Two winches stand back to back on one plate, which lies flat on a 5 mm aluminium deck. The datum is the point midway between them, under their common axis; x points outward, y along the axis.

The deck has M5 threads at (±62, ±169) for the plate, and at (±47, ±143) and (±61, ±143) for the winches' feet, whose screws pass through it. Motor leads with 15 mm plugs drop at (0, ±188). Two guards, 8 mm thick and 150 mm wide, stand at y = ±214, with M4 threads in their feet at x = ±55. Four upright bars, 10 mm thick in x, stand at x = 84, y = ±59 and ±96. Each has two M4 threads, 11 mm apart along y.

A line can pull 336 N sideways, 180 mm up. Frame tubes leave y = ±221 free, a wall's foot begins at x = -82 and a box lid at x = 108. The plate is lowered into place, with its guards and bars on, between sloping frame tubes that leave only y = ±220. Ten a year, indoors.

This plate spaces the winches and holds guards and bars. The 336 × 0.18 = 60 N m from a line goes through the feet's screws into the deck, so the plate is only clamped.

The guards and bars have threads in their feet, so their screws come from below and must lie flush on the deck. A countersunk M4 head is 2.5 mm high. A 4 mm plate takes it and keeps 1.5 mm above. There are twelve such holes.

In y the plate runs to ±219, 1 mm past the guards and 2 mm short of the tubes. In x it runs from -75, the guards' edge, to 95, which is 6 mm past the bars. It clears the wall's foot by 7 mm and the lid by 13 mm.

The sloping tubes set this length. They leave a gap of 440 mm on the way down, in which a plate to y = ±220 would have no play. At 438 mm it has 1 mm at each end, and still leaves 0.5 mm beside the guards' countersinks.

The foot screws' holes are 6.2 mm, since they must line up with the winches' feet as well as with the deck's threads. The plate's own four are 5.5 mm. Two 16 mm holes pass the plugs.

It is laser cut from 6061-T6. The countersunk holes are made in a jig.

CAD program (CadQuery, mm):

```python
"""Left base."""

import cadquery as cq

BASE_T = 4
PLATE_T = 8
PLATE_W = 150
PLATE_SCREW_X, BASE_SCREW_X = 55, 62
BASE_SCREW_Z = -49
SHOE_SCREW_X = (-61, -47, 47, 61)
SHOE_SCREW_Z = -23
GUARD_Z = -98
LOW_HALF = 120
SOCKET_Z = -68
CABLE_HOLE_D = 16
BAR_SCREW = 5.5
BAR_X, BAR_Y, KEEPER_BAR_Y, LOW_BASE_OUT = 84, (-59, 59), (-96, 96), 95
CLEAR = {4: 4.5, 5: 5.5}
WIDE_CLEAR = 6.2  # for the M5 foot screws, which pass the winches' feet too
SINK = {4: 9}  # ISO 10642 heads

LOW_BASE_SCREWS = [(x * BASE_SCREW_X, s * (LOW_HALF - BASE_SCREW_Z)) for x in (1, -1) for s in (1, -1)]
LOW_SHOE_SCREWS = [(x, s * (LOW_HALF - SHOE_SCREW_Z)) for x in SHOE_SCREW_X for s in (1, -1)]  # they pass the base, into the deck
LOW_CABLE_Y = LOW_HALF - SOCKET_Z
PLATE_MIDDLE = GUARD_Z + PLATE_T / 2
LEFT_BASE_HOLES = [(s * PLATE_SCREW_X, e * (LOW_HALF - PLATE_MIDDLE)) for e in (-1, 1) for s in (1, -1)]
LEFT_BASE_HOLES += [(BAR_X, y + s * BAR_SCREW) for y in BAR_Y + KEEPER_BAR_Y for s in (1, -1)]

half = LOW_HALF - GUARD_Z + 1  # passes between the sloping tubes with 1 mm at each end

plate = (
    cq.Workplane("XY")
    .moveTo((LOW_BASE_OUT - PLATE_W / 2) / 2, 0)
    .rect(LOW_BASE_OUT + PLATE_W / 2, 2 * half)
    .extrude(BASE_T)
    .edges("|Z")
    .fillet(2)
)

plate = (
    plate.pushPoints(LOW_BASE_SCREWS)
    .circle(CLEAR[5] / 2)
    .cutThruAll()
    .pushPoints(LOW_SHOE_SCREWS)
    .circle(WIDE_CLEAR / 2)
    .cutThruAll()
    .pushPoints([(0, LOW_CABLE_Y), (0, -LOW_CABLE_Y)])
    .circle(CABLE_HOLE_D / 2)
    .cutThruAll()
)

# the screw heads sink into the underside; the hole pattern is symmetric in y
underside = cq.Workplane(cq.Plane(origin=(0, 0, 0), xDir=(1, 0, 0), normal=(0, 0, -1)))
result = (
    plate.copyWorkplane(underside)
    .pushPoints(LEFT_BASE_HOLES)
    .cskHole(CLEAR[4], SINK[4], 90)
)
```
